- A fixed tube along the middle of a robot's forearm. Tool hoses run inside it, motor leads outside it.
- Datum: the floor of the flange socket at its rear end, x forward.
- Rear socket: 48.2 mm bore, 8 mm deep, and the floor has a 45 mm hole. The tube is bonded into it.
- Front: the forearm turns round the tube on a 48.2 mm polymer bush at x 500 to 512 and a 48 mm lip seal at x 512 to 516. The forearm's mouth is at x 519.
- Movement there: ±200° at up to 360°/s.
- Round it, a fixed tube of 67 mm bore leaves room for leads of up to 8 mm.
- Inside: four 6 mm hoses, with room to add lines.
- Coolant reaches the front end. 3,000 a year.

Bush and seal call for a 48 mm outside. This leaves 9.5 mm to the surrounding tube, enough for an 8 mm lead. The wall is kept to 1.5 mm, so the bore is 45 mm and matches the hole in the rear flange; hoses meet no step. The four hoses need only about 15 mm, so there is space for more.

Drawn 6061-T6 tube already has this section, so it is simply sawn to 519 mm and its ends are turned. That length runs from the socket's floor to the forearm's mouth and carries the tube 3 mm past the seal.

The front end narrows by 0.6 mm in radius over 2 mm, so it opens the seal's lip instead of cutting it. The bore's edges are broken for the hoses. Bare aluminium will not do under the seal: a lip needs a hardened track, and 6061-T6 has only about 95 HB, so the lip would groove it and let coolant past. The tube is therefore hard-anodised 0.03 mm thick, to about 400 HV, and then polished from x 500 to the front end, since a rough film would wear the bush and the lip. Half the film grows outward, so the outside becomes 48.03 mm and keeps 0.17 mm of play in the 48.2 mm bush, and as much room for the adhesive in the socket. The model below gives the size before anodising. Wear under the bush, the seal and the leads is to be tested.

The part in FreeCAD (millimetres):

```python
"""Liner. It lies along z, which is the brief's x, with z = 0 on the socket's floor; MOUTH_X and LINER_X count from the robot's elbow axis."""

import FreeCAD as App
import Part
from FreeCAD import Vector

EDGE_BREAK = 0.3  # on both edges of the bore
MOUTH_X = 612
LINER = 48  # before hard anodising, 0.03 thick, which makes it 48.03; then polished under bush and seal
LINER_BORE = 45
LINER_X = 93


def half_section(points):
    """Half of a round piece, from (radius, height) points, in the XZ plane."""
    corners = [Vector(r, 0, z) for r, z in points]
    return Part.Face(Part.makePolygon(corners + corners[:1]))


LINER_LONG, LINER_LEAD = MOUTH_X - LINER_X, (0.6, 2)
LINER_PROFILE = [
    (LINER / 2, 0),
    (LINER / 2, LINER_LONG - LINER_LEAD[1]),
    (LINER / 2 - LINER_LEAD[0], LINER_LONG),
    (LINER_BORE / 2 + EDGE_BREAK, LINER_LONG),
    (LINER_BORE / 2, LINER_LONG - EDGE_BREAK),
    (LINER_BORE / 2, EDGE_BREAK),
    (LINER_BORE / 2 + EDGE_BREAK, 0),
]

piece = half_section(LINER_PROFILE).revolve(Vector(0, 0, 0), Vector(0, 0, 1), 360)

result = piece
Part.show(result)
```
